On the end of a robot wrist's motor shaft sits a small slip clutch that carries the brake's star. Design its hub. Heights start at the face of the shaft bearing's inner ring, z = 0.

- Shaft: 17.01 mm across, ends at z = 10.1. The hub holds the inner ring (19.9 mm across) in place and must not touch the outer one.
- Up to z = 1.8 it stands in a 23 mm housing bore.
- Clutch parts with 22 mm bores go on from below: circlip 22 × 1.2 at z = 2.2 to 3.4, shim, spring, pressure plate at 6.7 to 7.7, then facing, star and facing up to 10.2. The facings are 30 mm across.
- The plate must turn with the hub and slide on it; the star must slip at 0.27 N m under 30 N.
- A fixed plate at z = 10.5 to 12.5 has a 31.4 mm hole.
- A bearing 12 × 18 × 4 sits at z = 10.9 to 14.9.
- An encoder ring's 22 mm skirt is bonded on at z = 12.4 to 15.4.
- 12,000 a year.

One piece has to hold two bearings, a clutch and an encoder ring on one axis. It is turned from 11SMnPb30, which cuts quickly and holds a sharp circlip groove. Two flats are then milled.

The bore is 0.02 mm under the shaft in radius and is pressed on. A foot 19.8 mm across touches only the bearing's inner ring. Above it the body is 21.9 mm across, so the clutch parts slide on from below, and the groove for the circlip is 21 mm across.

The flats lie 10.1 mm from the axis and stop at z = 8.1, just under the star. They drive the pressure plate, while the star's round bore stays free to slip.

The clutch pushes against a 30 mm flange, 1.8 mm thick, which covers the whole facing and passes the fixed plate's hole with 0.7 mm all round. From the flange on, the hub opens to 18 mm for the second bearing. The wall there is 2 mm, and its outside centres the encoder ring.

The part in build123d (millimetres):

```python
"""Small brake hub. The face of the shaft bearing's inner ring, z = 0 in the brief, lies at z = 9.5 here."""

import math
from types import SimpleNamespace as Sizes
from build123d import *

SHOULDER_HEIGHT = 162.5
UPPER_ARM = 425
LOWER_ARM = 392.2
WRIST_OFFSET = 133.3  # axis 5 beside axis 1
WRIST_DROP = 99.7  # axis 4 to axis 6
TOOL_REACH = 99.6  # axis 5 to the tool face
ELBOW_STEP = 131  # upper tube to lower tube
POSE = {"base": -4, "shoulder": 10, "elbow": 91, "wrist 1": 1, "wrist 2": -27, "wrist 3": 18}  # from the upright zero pose
SLIP = 0.02  # off a shaft's radius, where it slides in or is bonded
BEARING_FIT = 0.005  # on the radius: k5 on the shaft, M6 in the housing, G6 where the ring slides
LEAD = 0.4  # lead-in chamfers
LARGE = Sizes(
    name="Large", r=58, end=-63.5, neck=60.5, band=14, band_t=2.4, band_seat=1.8, blend=(32, 2), rim=(12, 27, 62),
    lid_r=58.6, lid_draft=2, bead=3, lid_top=62, lid_tilt=6, lid_round=13, lid_wall=2, lid_screw=12, lid_grip=5, posts={45: 18, 135: 8, 225: 8, 315: 18},
    # gear, size 25, with its crossed roller bearing
    size=25, rated=67, peak=150, gear_r=55, pitch_r=31.6, roller_r=44.5, roller=3.5, seat=-21, seal_plate=3, hat=3, ring_end=-52, output=-61, output_web=8.2, cam=10,
    gear_m=4, gear_screws=12, gear_screw=40, gear_bolt_r=51, output_m=5, output_screws=16, output_screw=10, output_bolt_r=28.5, pilot_r=21,
    # motor and shaft
    stator_r=42.5, gap_r=31.5, rotor_bore_r=25.5, stack=13, stack_top=-1, winding=5.5, stator_rim=2.2, torque=1.4, amps=8.4,
    bearing="6805", shaft_r=12.5, bearing_r=18.5, bearing_w=7, shaft_bore_r=10.5, cam_r=14, press=0.03, land_r=15, front_seal=(16, 4), rear_seal=(18.5, 4), tube_r=9.5, tube_wall=2,
    snap=1.5, snap_r=(16.8, 19.1), stem_r=8.5, tube_bearing=(13, 5),
    # casting
    web=6, web_t=3.5, pocket_r=50, rib=6, window=(13, -8, 30), lead_angle=90, dowels=(165, 285), catch_boss=7, port_notch=(14, 13),
    # brake, encoders and board
    clutch=3, clutch_free=6, clutch_force=165, shim_r=21, arm=(6.2, 2.5, 8), hub_r=15, groove_r=14.3, clip=1.5, pin_r=36, catch_r=34.3, pin_angle=270, board=32, head="iC-MU150", pole=1.5, ring_r=(9.9, 17.25))
SMALL = Sizes(
    name="Small", r=38, end=-46, neck=46.2, band=7.5, band_t=1.8, band_seat=1.4, blend=(22, 6), rim=(8.5, 18, 43),
    lid_r=39.2, lid_draft=4.5, bead=4, lid_top=51, lid_tilt=3, lid_round=13, lid_wall=1.8, lid_screw=6, lid_grip=1.8, posts={60: 12, 180: 12, 300: 12},
    # gear, size 14, with its crossed roller bearing
    size=14, rated=7.8, peak=28, gear_r=35, pitch_r=17.8, roller_r=27, roller=2.5, seat=-14, seal_plate=2.5, hat=2, ring_end=-36, output=-44, output_web=6.2, cam=6.5,
    gear_m=3, gear_screws=9, gear_screw=30, gear_bolt_r=32, output_m=3, output_screws=12, output_screw=10, output_bolt_r=20, pilot_r=15,
    # motor and shaft
    stator_r=25, gap_r=17.5, rotor_bore_r=13, stack=8, stack_top=-0.5, winding=4, stator_rim=1.6, torque=0.25, amps=1.5,
    bearing="6803", shaft_r=8.5, bearing_r=13, bearing_w=5, shaft_bore_r=7, cam_r=9.5, press=0.02, land_r=11, front_seal=(11.5, 3), rear_seal=(14, 4), tube_r=6.5, tube_wall=1.5,
    snap=1.2, snap_r=(11.65, 13.4), stem_r=6, tube_bearing=(9, 4),
    # casting
    web=4.5, web_t=3, pocket_r=31, rib=5, window=(9, -6, 22), lead_angle=120, dowels=(140, 260), catch_boss=4.7, port_notch=(12, 9),
    # brake, encoders and board
    clutch=2.8, clutch_free=5.5, clutch_force=30, shim_r=15, arm=(6, 4, 4), hub_r=11, groove_r=10.5, clip=1.2, pin_r=22, catch_r=22, pin_angle=240, board=28, head="iC-MU", pole=1.28, ring_r=(7.5, 15))
LARGE.plugs = {"J1": (43, 16.5, 90), "J2": (43, -16.5, 90), "J3": (28, 5, 90), "J4": (30, -7, 90), "J5": (-9, 33, 0), "J6": (-19, -33, 90)}
SMALL.plugs = {"J1": (24.5, -15, 60), "J2": (-22, 11, 60), "J3": (21, 13, 120), "J4": (19.5, -4.5, 76), "J5": (1, 24.5, 0), "J6": (-23.5, -10, 110)}
LARGE.tie_posts, SMALL.tie_posts = ((45, -1), (315, 1)), ((300, 1), (180, -1))  # the lid standoffs that hold power and bus, and the way round to their plugs
POST_IN = 8
BOARD_IN = 4
GASKET_IN = 2.6
PLATE_T = 2
SPACER = 6
BOARD_T = 1.6
PRELOAD = 1.2
STAR_T, FACING, FACING_W, PRESSURE_T, SHIM, HUB_FLAT = 1.5, 0.5, 4, 1, 0.5, 0.9
STAR_CLEAR = 0.5
ENCODER = Sizes(pairs=32, tracks=3.6, head=0.9, gap=0.4, t=1.8, slide=0.4, skirt=3, shim=0.5)
HUB = Sizes(wall=1, flange=6, t=1.5, pitch=0.5, thread=4.5, engaged=3, mouth=2, pin=2, pin_out=3.5)  # of the output encoder's hub, a separate part; its two holes take a pin spanner
SOLENOID = Sizes(r=5.5, length=18, thread=8, pitch=0.75, pin_r=1, stroke=3, ohms=72)
GASKET_T = 3
WEAR_T = 0.6
WIDE = Sizes(r=LARGE.r, rim_r=42.5, neck_r=38.5, bore_r=35.5, screw_r=50)
TOOTH_H = 1.2
HALF = LARGE.band / 2
COLLAR = Sizes(bore_r=32.5, r=SMALL.r - SMALL.band_seat, seat=7.2, nose_r=34.7, length=9.5, sink=1, screws=6, at=3.6, cone_r=3.15, head_r=2.75, sunk=0.05, screw=10, room_r=32.1,
               key=6.8, key_r=34.4, slot=4.6)
LONG_NECK = WRIST_OFFSET - (LARGE.neck + LARGE.band - LARGE.end - ELBOW_STEP) + SMALL.end - SMALL.band
FOOT = Sizes(r=74.5, rim=20, neck=77, blends=(30, 40), top=SHOULDER_HEIGHT + LARGE.end - LARGE.band, bolt_r=66, hole=8.5, pin=8, pin_depth=10, room_r=(54, 50), roof=6, socket=16, socket_z=12, spot=1.5,
             cover_r=57, cover_t=1.5, recess=2, tie_y=34)
BEND = Sizes(high=ELBOW_STEP + LARGE.end - LARGE.band, out=63, wall=4.5, face=7)
SENSOR = Sizes(r=37.5, back=-TOOL_REACH - SMALL.end + SMALL.band, room_r=29, floor=-24, hub_r=15, bolt_r=10, dowel=4, dowel_seat=3.97, dowel_slot=4.6, dowel_r=10.5, spokes=(20, 140, 260), posts=(60, 180, 300), post_r=24.5, post=5,
               spoke_w=8, slot=3, leaf_r=(24.2, 25.8), leaf=22, flat=34.5, flat_z=(-39, -27), socket_z=-33, socket=8, board_r=28.4, board_flat=17, gauge_r=18,
               plugs={"J1": (4.5, -23.5, 270), "J2": (0, 23.5, 270), "J3": (10, 0, 90)})  # power, bus and tool
SENSOR.ties = [(-14, -18, 135), (-14, 18, 225)]  # power and bus: x, y and the way on to the axis
ALONG_X = Rot(0, 90, 0)
FLIP = Rot(180, 0, 0)
CUT = Mode.SUBTRACT
for j in (LARGE, SMALL):  # sizes that follow from those above
    j.post_r, j.board_r, j.plate = j.r - POST_IN, j.r - BOARD_IN, j.board - SPACER - PLATE_T
    j.floor, j.boss_top = j.web + j.web_t, j.web + j.bearing_w + 1.8
    j.stack_low, j.coil_r = j.stack_top - j.stack, j.stator_r - j.stator_rim
    j.gasket_r = j.r - GASKET_IN + GASKET_T
    j.cam_low = j.output + j.output_web + 1.5
    j.shaft_end = j.output - PRELOAD - j.front_seal[1]
    j.mouth, j.wear_r, j.boss_low = j.end + WEAR_T, j.gear_r + 1, j.web - j.snap - 1.3
    j.catch_top, j.star_r, j.clutch_r = j.plate - SOLENOID.stroke, j.pin_r - SOLENOID.pin_r - STAR_CLEAR, j.hub_r + FACING_W
    j.star = j.catch_top + 0.7
    j.pressure = j.star - FACING - PRESSURE_T
    j.shim = j.pressure - j.clutch - SHIM
    j.track_r = ENCODER.pairs * j.pole / math.pi - ENCODER.tracks / 2
    j.ring_back, j.ring_top = j.board - ENCODER.head - ENCODER.gap - ENCODER.t, j.board + BOARD_T + ENCODER.head + ENCODER.gap + ENCODER.t
    j.hub_top, j.bearing_top, j.crown = j.ring_back - ENCODER.slide, j.ring_back - 0.5, j.ring_top + HUB.t
    j.stem, j.stem_top = j.bearing_top - j.tube_bearing[1], j.crown - HUB.mouth - ENCODER.shim
    j.hub_thread = j.stem_top - HUB.engaged, j.crown - HUB.mouth
    j.seats = {a: j.board + BOARD_T + h + j.lid_grip for a, h in j.posts.items()}
LARGE.tip, SMALL.tip = LARGE.end - HALF - TOOTH_H, SMALL.end - SMALL.band - COLLAR.sink


def frame(origin, x, z):
    return Location(Plane(origin, x_dir=x, z_dir=z))


def turned(outer, inner=(), mode=Mode.ADD, at=Location()):
    """Revolves an outline of (r, z). Both chains run upward; a third number is the radius of the arc that leads to its point."""
    points = [*outer, *reversed(inner)]
    with BuildSketch(Plane(at * Plane.XZ.location)) as section:
        with BuildLine():
            for a, b in zip(points, points[1:] + points[:1]):
                RadiusArc(a[:2], b[:2], b[2]) if len(b) > 2 else Line(a[:2], b)
        make_face()
    revolve(section.sketch, Axis(at), mode=mode)


def block(xs, ys, zs, mode=Mode.ADD):
    with Locations((xs[0], ys[0], zs[0])):
        Box(xs[1] - xs[0], ys[1] - ys[0], zs[1] - zs[0], align=Align.MIN, mode=mode)


def brake_hub_outline(j):
    """Clamps the fixed bearing's inner ring, carries the clutch under its flange, and holds the wire tube's bearing in its mouth."""
    low, groove, flange, floor = j.web + j.bearing_w, j.shim - j.clip, j.star + STAR_T + FACING, j.stem - 0.4
    r, foot, neck, bore_r, seat_r = j.hub_r - 0.05, j.shaft_r + 1.4, j.hub_r - SLIP, j.shaft_r + BEARING_FIT - j.press, j.tube_bearing[0] + BEARING_FIT
    return ([(foot, low), (foot, low + 0.5), (r, low + 0.5), (r, groove), (j.groove_r, groove), (j.groove_r, j.shim + 0.1), (r, j.shim + 0.1), (r, flange),
             (j.clutch_r, flange), (j.clutch_r, flange + 1.8), (neck, flange + 1.8), (neck, j.hub_top - 0.3), (neck - 0.3, j.hub_top)],
            [(bore_r + LEAD, low), (bore_r, low + LEAD), (bore_r, floor), (seat_r, floor), (seat_r, j.hub_top - 0.3), (seat_r + 0.3, j.hub_top)])


def hub_flats(j):
    """Distance from the axis and upper end of the two flats that drive the pressure plate."""
    return j.hub_r - HUB_FLAT, j.star - 0.1


FOOT_AT = Rot(0, 0, -POSE["base"])
J1 = FOOT_AT * Pos(0, 0, SHOULDER_HEIGHT) * Rot(0, 0, 180 + POSE["base"])
J2 = J1 * frame((LARGE.neck + LARGE.band - LARGE.end, 0, 0), (0, 0, 1), (1, 0, 0)) * Rot(0, 0, -POSE["shoulder"])
J3 = J2 * Pos(UPPER_ARM, 0, 0) * Rot(0, 0, 180)
BEND_AT = J3 * Pos(0, 0, -ELBOW_STEP) * Rot(0, 0, 180 - POSE["elbow"])
J4 = BEND_AT * frame((LOWER_ARM, 0, 0), (-1, 0, 0), (0, 0, -1))
J5 = J4 * Rot(0, 0, POSE["wrist 1"]) * frame((0, 0, SMALL.end - SMALL.band - LONG_NECK), (0, 0, 1), (1, 0, 0))
J6 = J5 * Rot(0, 0, POSE["wrist 2"]) * frame((0, 0, -WRIST_DROP), (0, 0, 1), (0, -1, 0))
FACE_AT = J6 * Rot(0, 0, POSE["wrist 3"]) * frame((0, 0, -TOOL_REACH), (-1, 0, 0), (0, 0, -1))


def port(at, x):
    return at * ALONG_X * Pos(0, 0, x)


WIDE.at = [FOOT_AT * Pos(0, 0, FOOT.top + HALF), *[port(at, LARGE.neck + HALF) for at in (J1, J2, J3)], BEND_AT * Pos(0, 0, BEND.high + HALF)]
SCREWED = [port(J4, SMALL.neck), port(J5, LONG_NECK), port(J6, SMALL.neck), FACE_AT * Pos(0, 0, SENSOR.back) * FLIP]
LARGE.at, SMALL.at = [J1, J2, J3], [J4, J5, J6]
LARGE.outputs = [WIDE.at[k] * Pos(0, 0, HALF - LARGE.end) for k in (0, 1, 4)]
SMALL.outputs = [at * Pos(0, 0, SMALL.band - SMALL.end) for at in SCREWED[1:]]
j = SMALL

flat, top = hub_flats(j)
with BuildPart() as part:
    turned(*brake_hub_outline(j))
    for ys in ((flat, j.hub_r), (-j.hub_r, -flat)):
        block((-j.hub_r, j.hub_r), ys, (j.web, top), CUT)

result = part.part
```
